Below the cutters of a sprue granulator, two side walls join the chamber's end plates and carry it on its base. Design the wall under the fixed cutter block. Heights count down from the rotor's axis, lengths from the chamber's middle.

- End plates: 270 mm apart. Each brings two M10 screws, 60 and 125 mm down, and an 8 mm dowel, 92 mm down, all 157.5 mm out from the axis.
- Two troughs at ±47.25 mm end 145 mm out from the axis, with M8 threads 40 and 80 mm down. A jammed hook can push one with 400 N m / 125 mm = 3.2 kN.
- Base sheet: 170 mm out. Three M10 screws at −95, 0 and 95 mm, 138 mm down, carry up to half of the machine's 240 kg.
- The cutter block stands on the wall, level with the axis.
- A bin catches the falling regrind, and slides past 150 mm down.
- Yearly need: 300.

The troughs' ends and the base sheet leave 25 mm between them, and the wall fills it. It is a plain block, 270 × 149 × 25 mm, milled from S235 and painted. Milling makes its ends square and sets the distance between the end plates.

Each end has two M10 threads, 22 mm deep, with 7.5 mm of metal on either side. Between them, a dowel hole 16 mm deep fixes the wall's height and leaves room beyond the dowel's tip.

The troughs are screwed on from outside through four counterbored M8 holes. If one wall took the whole 3.2 kN, each of the trough's two screws would carry 1.6 kN, or 1,600 / 36.6 = 44 MPa in shear.

The three M10 threads for the base go right through the wall. No nuts then stand inside, where regrind falls. The lower edge, 149 mm down, stays clear of the bin.

CAD program (OpenSCAD, mm):

```openscad
// Far wall.

$fn = 96;
eps = 0.01;

AXIS_Z = 435;
ROLLER_L = 80;
HOOK_T = 14.5;
STACK_PITCH = ROLLER_L + HOOK_T;
HOOK_X = [-STACK_PITCH / 2, STACK_PITCH / 2];
CHAMBER_L = 270;
CASE_HALF = 170;
WALL_H = 149;
WALL_T = 25;
WALL_Y = CASE_HALF - WALL_T / 2;
WALL_SCREWS = [for (z = [-60, -125]) [WALL_Y, z]];
WALL_DOWELS = [[WALL_Y, -92]];
CASE_THREAD = [10, 22];  // diameter, depth
TROUGH_SCREWS = [for (x = HOOK_X, z = [-40, -80]) [x, z]];
TROUGH_SINK = 8;
DOWEL_D = 8;
DOWEL_DEEP = 16;
BASE_SCREWS = [for (x = [-95, 0, 95]) [x, 297]];
PITCH = 1.5;    // M10
CLEAR = 9;      // M8
CAP_HEAD = 13;  // M8
SIDES = [-1, 1];

module on_x(points, x, side) {
    for (p = points)
        translate([x, p[0], p[1]])
            rotate([0, side * 90, 0])
                children();
}

module on_y(points, y) {
    for (p = points)
        translate([p[0], y, p[1]])
            rotate([-90, 0, 0])
                children();
}

module drill(d, depth) {
    translate([0, 0, -depth])
        cylinder(d = d, h = depth + eps);
}

// A blind thread over a tap drill that goes three pitches further.
module tap(d, depth) {
    core = d - PITCH;
    deep = depth + 3 * PITCH;
    rotate_extrude()
        polygon([
            [0, -deep - 0.3 * core],
            [core / 2, -deep],
            [core / 2, -depth],
            [d / 2, -depth],
            [d / 2, eps],
            [0, eps]
        ]);
}

module counterbore(sink, depth) {
    drill(CLEAR, depth);
    drill(CAP_HEAD + 1, sink);
}

difference() {
    translate([-CHAMBER_L / 2, CASE_HALF - WALL_T, -WALL_H])
        cube([CHAMBER_L, WALL_T, WALL_H]);

    for (s = SIDES) {
        on_x(WALL_SCREWS, s * CHAMBER_L / 2, s)
            tap(CASE_THREAD[0], CASE_THREAD[1]);
        on_x(WALL_DOWELS, s * CHAMBER_L / 2, s)
            drill(DOWEL_D, DOWEL_DEEP);
    }
    on_y(TROUGH_SCREWS, CASE_HALF)
        counterbore(TROUGH_SINK, WALL_T + eps);
    on_y([for (p = BASE_SCREWS) [p[0], p[1] - AXIS_Z]], CASE_HALF)
        drill(10, WALL_T + eps);
}
```
